An electrician who wires this transfer switch looks down on its upper terminals. A small mark there should tell which source they belong to.
- Place: the top of the first pole's moulded housing, behind its terminal. The flat area is 15 mm wide and runs from 6 to 38 mm in front of the panel.
- An insulating wall stands along one side of it. The mark must go on after the housings are assembled.
- The terminal's copper bar, at up to 400 V, begins 39 mm from the panel. The mark must not shorten the insulating distance from it.
- Nothing rubs on it in service, but cables are pushed past during wiring.
- Indoors, in a cabinet that keeps dust out.
- One for each switch, 10,000 a year.

A separate mark lets all the housings stay identical, although only the first one carries it. I cut it from self-adhesive polyester film with a steel-rule die. Blank film would not tell the source. The upper terminals belong to source I, so the film is printed with a white "I" on black, 5 mm high, before it is cut. The film is clear and the print lies on its back, where passing cables can't scuff it. As the mark is square, it must be stuck on with the "I" running from front to rear: a quarter turn would make it a dash.

Film insulates, so it can lie near a live terminal; a metal plate would bridge part of the surface path. Its front edge still stays 11.5 mm behind the copper bar.

It is 8 x 8 mm. On a 15 mm housing that leaves 3.5 mm on each side, enough to place it by hand beside the wall. It lies 19.5 to 27.5 mm from the panel, well inside the flat area.

At 0.2 mm thick it gives passing cables little edge to catch. The corners have a 0.5 mm radius, as a sharp point would lift first.

The part in FreeCAD (millimetres):

```python
"""Source label."""

import FreeCAD as App
import Part
from FreeCAD import Vector

SOURCE_LABEL = (-4, 4, -27.5, -19.5)  # on top of the first pole
LABEL = 0.2  # clear film, printed on its back: a white "I" on black, 5 high along y


def oblong(a0, a1, b0, b1, radius, height):
    """A plate on the XY plane with rounded upright edges."""
    plate = Part.makeBox(a1 - a0, b1 - b0, height, Vector(a0, b0, 0))
    upright = [
        e for e in plate.Edges
        if e.BoundBox.XLength < 1e-4 and e.BoundBox.YLength < 1e-4
    ]
    return plate.makeFillet(radius, upright)


result = oblong(*SOURCE_LABEL, 0.5, LABEL)
Part.show(result)
```
